Round each propeller of our pool cleaner's pump we need a shroud that leads the jet to the shell and keeps fingers out from both ends, even with the shell lifted off. A 12 mm test finger must not get in; aim for gaps of 8 mm.

Measure along the shaft from the middle of the motor. The motor's end cap has its face at 51, with two pilot holes of 2.8 mm, 37 mm either side of the shaft. Four screw heads stand 2.9 mm high on it, on a 67 mm circle. The propeller is 50 mm across and runs from 76 to 90 at 2,800 rpm; the shaft ends at 98. Water comes in from all round, between cap and propeller. The shell's wall crosses the shaft at 110.5 and leans 22 degrees, its top towards the motor. The shell's roof, on its inside, is 33.9 mm above the shaft at 57 and 32.2 mm at 76.

Inside, the pressure reaches 4 kPa. Chlorinated water. 40,000 a year.

Pressure hardly loads this part; its shape follows from the clearances. The bore is 52.4 mm, which leaves 1.2 mm round the propeller's tips, and opens to a rounded bell at the inlet. The far end is cut at 22 degrees, 0.5 mm short of the shell's wall, so the shell seats without touching it.

Twenty bars run back from the bell to a ring over the end cap. They leave about 7 mm between them at their inner edges, so water enters all round and a finger doesn't. The two bars at the sides are 9 mm wide and serve as struts. Their feet, 3.5 mm thick, lift the ring over the 2.9 mm screw heads and take a screw each. At the outlet five upright vanes, 6 mm deep, leave gaps under 8 mm.

Everything draws along the shaft, so one injection moulding in ABS does it without slides. Between the bars the two halves of the mould shut on a cone. That cone needs to lean 3 degrees. A bell of 31.4 mm outer radius would give it only 0.9, so the steel would gall and let flash into the gaps. The bell's outer radius is therefore 30.6 mm, which gives 3.2 degrees and leaves the ring clear of the roof.

The model, in CadQuery:

```python
"""Duct. Shrouds a propeller and leads its jet to the nozzle; two feet centre it on the end cap. A cage at its inlet, and vanes with gaps of 7.5 at its outlet, keep fingers out."""

import math
import cadquery as cq

DRAFT = 0.6
FAR = 260  # a cut this long passes through everything
WALL = 2.8
TILT = 22
RECESS_TOP = (101, 176)
NOZZLE_Z = 151
PUMP_Z = 145
HOUSING_X = 48
CAP_FLANGE = 3
PROP_X = 76
PROP_L = 14
DUCT_X, DUCT_R, DUCT_WALL, DUCT_BELL_R, STRUT_Y, STRUT_T = 74, 26.2, 2.3, 30.6, 37, 2.7  # from CAGE_R to DUCT_BELL_R the mould shuts on a cone of 3.2 degrees
DUCT_GAP, DUCT_FOOT, GUARD_VANES, GUARD_PITCH, GUARD_DEEP = 0.5, 3.5, 5, 8.8, 6
CAGE_BARS, CAGE_BAR_W, CAGE_R, CAGE_RING, STRUT_W = 20, 1.9, 31.7, (1.6, 3), 9
MEDIUM = (3.5, 2.8, 3.9)


def lean(depth, angle=DRAFT):
    """How far a face at that angle runs out over the depth."""
    return depth * math.tan(math.radians(angle))


def back_wall_x(z):
    return RECESS_TOP[0] + lean(RECESS_TOP[1] - z, TILT)


NOZZLE_AT = cq.Location((back_wall_x(NOZZLE_Z), 0, NOZZLE_Z), (0, 90 - TILT, 0))
DUCT_END = cq.Plane(cq.Location((0, 0, -PUMP_Z)) * NOZZLE_AT * cq.Location((0, 0, -WALL - DUCT_GAP)))
CAGE_X = HOUSING_X + CAP_FLANGE + DUCT_FOOT


def revolve_x(points):
    """A closed profile in XY, turned about the X axis."""
    return cq.Workplane("XY").polyline(points).close().revolve(360, (0, 0, 0), (1, 0, 0))


def duct_cage():
    """Bars from the duct's bell back to a ring over the end cap, with gaps of 7; the two at the sides are wide, and serve as struts."""
    root = DUCT_X + 1
    cage = cq.Workplane("YZ")
    for k in range(CAGE_BARS):
        bar = (
            cq.Workplane("YZ", origin=(CAGE_X, 0, 0))
            .transformed(rotate=(0, 0, 360 * k / CAGE_BARS))
            .center(CAGE_R - 1, 0)
            .rect(4 * STRUT_T, CAGE_BAR_W if k % (CAGE_BARS // 2) else STRUT_W)
            .extrude(root - CAGE_X, taper=-DRAFT)
        )
        cage = cage.union(bar)
    envelope = revolve_x([
        (CAGE_X, CAGE_R), (DUCT_X, DUCT_BELL_R), (root, DUCT_BELL_R - 0.5),
        (root, DUCT_BELL_R - STRUT_T), (CAGE_X, CAGE_R - STRUT_T),
    ])
    ring_end = CAGE_X + CAGE_RING[1]
    ring = revolve_x([
        (CAGE_X, CAGE_R), (CAGE_X, CAGE_R + CAGE_RING[0]), (ring_end, CAGE_R + CAGE_RING[0] - 0.1),
        (ring_end, CAGE_R - (CAGE_R - DUCT_BELL_R) * CAGE_RING[1] / (DUCT_X - CAGE_X)),
    ])
    return cage.intersect(envelope).union(ring)


far = DUCT_X + 56
guard = (
    cq.Workplane("YZ", origin=(PROP_X + PROP_L, 0, 0))
    .rarray(GUARD_PITCH, 1, GUARD_VANES, 1)
    .rect(1.3, 2 * DUCT_R + 4)
    .extrude(far - PROP_X - PROP_L, taper=-DRAFT)
    .intersect(cq.Workplane("YZ").circle(DUCT_R + 0.8).extrude(FAR))
    .intersect(cq.Workplane(DUCT_END).workplane(offset=-GUARD_DEEP).rect(FAR, FAR).extrude(FAR))
)

duct = (
    cq.Workplane("XY")
    .moveTo(DUCT_X + 3.6, DUCT_R + 0.05)
    .lineTo(far, DUCT_R - lean(48))
    .lineTo(far, DUCT_R + DUCT_WALL - lean(48))
    .lineTo(DUCT_X + 4.4, DUCT_R + DUCT_WALL + 0.05)
    .lineTo(DUCT_X + 2.6, DUCT_BELL_R - 1)
    .lineTo(DUCT_X + 2.2, DUCT_BELL_R)
    .lineTo(DUCT_X, DUCT_BELL_R)
    .lineTo(DUCT_X, DUCT_R + 3.8)
    .radiusArc((DUCT_X + 3.6, DUCT_R + 0.05), -4)
    .close()
    .revolve(360, (0, 0, 0), (1, 0, 0))
    .union(guard)
    .cut(cq.Workplane(DUCT_END).rect(FAR, FAR).extrude(FAR))
    .union(duct_cage())
)

foot_hole = (
    cq.Workplane("YZ", origin=(CAGE_X, 0, 0))
    .center(STRUT_Y, 0)
    .circle(MEDIUM[2] / 2)
    .extrude(-DUCT_FOOT, taper=-DRAFT)
)
foot = (
    cq.Workplane("YZ", origin=(CAGE_X, 0, 0))
    .moveTo(CAGE_R - STRUT_T, -STRUT_W / 2)
    .lineTo(STRUT_Y, -STRUT_W / 2)
    .threePointArc((STRUT_Y + STRUT_W / 2, 0), (STRUT_Y, STRUT_W / 2))
    .lineTo(CAGE_R - STRUT_T, STRUT_W / 2)
    .close()
    .extrude(-DUCT_FOOT, taper=DRAFT)
    .cut(foot_hole)
)

result = duct.union(foot).union(foot.mirror("XZ"))
```
